Design the motor pinion for a robot's base joint.

All heights are from the motor's flange face. The shaft is 22 mm in diameter and ends at 55 mm. Its key is 6 mm wide, stands 2.5 mm over the shaft and runs from 8 to 53 mm. The mating wheel has module 2, 96 teeth at 20°, at 124 mm centres, and lies between 44 and 62 mm. Around the pinion there is a 66 mm bore from 20 to 66 mm, open toward the wheel.

Peak torque is 25 N m in both directions, top speed 4500 rpm, in grease. The pinion must not creep along the shaft. Yearly need: 120.

The centres and the wheel fix 28 teeth. Their 60 mm tip circle leaves 3 mm in the bore. I make the toothed part 20 mm wide, from 43 to 63 mm, so it covers the wheel by 1 mm at each end even if the two sit slightly off.

The shaft ends 8 mm below the top of the teeth, so the grip has to come from further down. A hub 40 mm in diameter and 22 mm long reaches back to 21 mm. The key then bears over about 30 mm, at roughly 30 MPa. An M5 set screw through the hub presses on the key and stops creep. The hub is smaller than the 51 mm root circle, so the hob runs out freely over it.

16MnCr5 is turned, broached, tapped, hobbed and case-hardened. Bore and one face are ground, then a gear shop grinds the flanks, because they run at 13 m/s.

CAD program (build123d, mm):

```python
"""J1 pinion. Here z = 0 is the back end of the hub, 21 mm over the motor's flange face, and z points to the shaft's end."""

import math
from collections import namedtuple
from build123d import *

def facing(way, x=0, y=0, z=0):
    """A face through x, y, z that looks along an axis; on upright faces its own y points up."""
    out, right = {"+Z": ((0, 0, 1), (1, 0, 0)), "-Z": ((0, 0, -1), (1, 0, 0)), "+X": ((1, 0, 0), (0, 1, 0)),
                  "-X": ((-1, 0, 0), (0, -1, 0)), "+Y": ((0, 1, 0), (-1, 0, 0)), "-Y": ((0, -1, 0), (1, 0, 0))}[way]
    return Plane((x, y, z), x_dir=right, z_dir=out)


def ring_of(count, circle, start=None):
    """Points on a bolt circle, which straddle the axes unless a first angle is given."""
    turns = [math.radians((180 / count if start is None else start) + 360 * k / count) for k in range(count)]
    return [(circle / 2 * math.cos(t), circle / 2 * math.sin(t)) for t in turns]


KEY = {14: (5, 2), 19: (6, 2.5), 22: (6, 2.5), 30: (4, 1.5)}  # DIN 6885, by shaft: width, height over the shaft
KEYWAY_ROOM = 0.3
CENTRE = [(0, 0)]
LEAD = 0.5  # lead-in chamfer


class Motor(namedtuple("Motor", "name size flange stator brake encoder encoder_d pilot pilot_h circle screw shaft reach end_screw lead plug grams")):
    """An AC servo with brake and encoder. Its flange lies on z = 0, its shaft points to +z and its socket to +y."""
    holes = property(lambda m: ring_of(4, m.circle))
    socket = property(lambda m: Vector(0, m.size / 2, -m.stator - m.brake - m.encoder / 2))
    plug_d = property(lambda m: m.plug + 3)
    plug_l = property(lambda m: m.plug + 9)


MOTOR_130 = Motor("AC servo motor 130 mm, 400 V 3 kW 14.3 N m, to 4500 rpm, shaft seal, 24 V brake, 17-bit absolute encoder", 130, 12, 130, 50, 35, 86, 110, 5, 145, 8, 22, 55, 8, 15, 20, 12000)
Stage = namedtuple("Stage", "module wheel pinion width drop bore circle screw hub hub_l set_screw motor_drop")
J1_STAGE = Stage(2, 96, 28, 18, 33, 80, 96, 6, 40, 22, (5, 6), 95)
BACKLASH = 0.06
PINION_OVER = 1  # the pinion is wider than its wheel by this at each end


def chamfered(profile):
    """A turned profile of (diameter, z) or (diameter, z, chamfer), as (radius, z) with its chamfers drawn."""
    corners, points = [Vector(p[0] / 2, p[1]) for p in profile], []
    for k, (corner, given) in enumerate(zip(corners, profile)):
        ways = [corners[k - 1] - corner, corners[(k + 1) % len(corners)] - corner]
        points += [corner + way.normalized() * given[2] for way in ways] if len(given) > 2 else [corner]
    return [(p.X, p.Y) for p in points]


def half_section(profile):
    """The face that a turned profile is revolved from, about z."""
    return Face(Wire.make_polygon([(r, 0, z) for r, z in chamfered(profile)]))


def sink(face, profile, at):
    with Locations(*[face * Pos(x, y) for x, y in at]):
        add(Solid.revolve(half_section(profile), 360, Axis.Z), mode=Mode.SUBTRACT)


def bore(face, d, depth, at=CENTRE, lead=0):
    """Flat-bottomed holes into a face, with a lead-in chamfer if asked."""
    sink(face, [(0, 0), *([(d + 2 * lead, 0), (d, -lead)] if lead else [(d, 0)]), (d, -depth), (0, -depth)], at)


def involute_teeth(module, teeth):
    """The outline of a 20 degree spur gear, with a tooth on +x."""
    pitch, angle = module * teeth / 2, math.radians(20)
    base, tip, root = pitch * math.cos(angle), pitch + module, pitch - 1.25 * module
    roll = lambda r: math.tan(math.acos(min(base / r, 1))) - math.acos(min(base / r, 1))
    half = lambda r: math.pi / 2 / teeth - BACKLASH / 2 / pitch + roll(pitch) - roll(r)
    radii = [root + (tip - root) * k / 6 for k in range(7)]
    spot = lambda r, t: Vector(r * math.cos(t), r * math.sin(t))
    edges = []
    for k in range(teeth):
        mid, step = 2 * math.pi * k / teeth, 2 * math.pi / teeth
        up, down = [spot(r, mid - half(r)) for r in radii], [spot(r, mid + half(r)) for r in radii[::-1]]
        edges += [Edge.make_spline(up), Edge.make_three_point_arc(up[-1], spot(tip, mid), down[0]), Edge.make_spline(down),
                  Edge.make_three_point_arc(down[-1], spot(root, mid + step / 2), spot(root, mid + step - half(root)))]
    return Face(Wire(edges))


def keyway(shaft, low, high):
    """A hub's keyway, toward +x."""
    width, over = KEY[shaft]
    with Locations((0, 0, low)):
        Box(shaft / 2 + over + KEYWAY_ROOM, width, high - low, align=(Align.MIN, Align.CENTER, Align.MIN), mode=Mode.SUBTRACT)


def pinion_profile(s, motor, stock=0):
    tip, top = s.module * (s.pinion + 2), s.hub_l + s.width + 2 * PINION_OVER + stock
    return [(motor.shaft - 2 * stock, 0, LEAD), (s.hub, 0, LEAD), (s.hub, s.hub_l), (tip, s.hub_l), (tip, top), (motor.shaft - 2 * stock, top, LEAD + 2 * stock)]


stage = J1_STAGE
motor = MOTOR_130

top = stage.hub_l + stage.width + 2 * PINION_OVER
with BuildPart() as gear:
    extrude(involute_teeth(stage.module, stage.pinion), top)
    revolve(half_section(pinion_profile(stage, motor)), Axis.Z, mode=Mode.INTERSECT)
    keyway(motor.shaft, 0, top)
    bore(facing("+X", stage.hub / 2, 0, stage.hub_l / 2), stage.set_screw[0], stage.hub / 2)  # thread of the set screw

result = gear.part
```
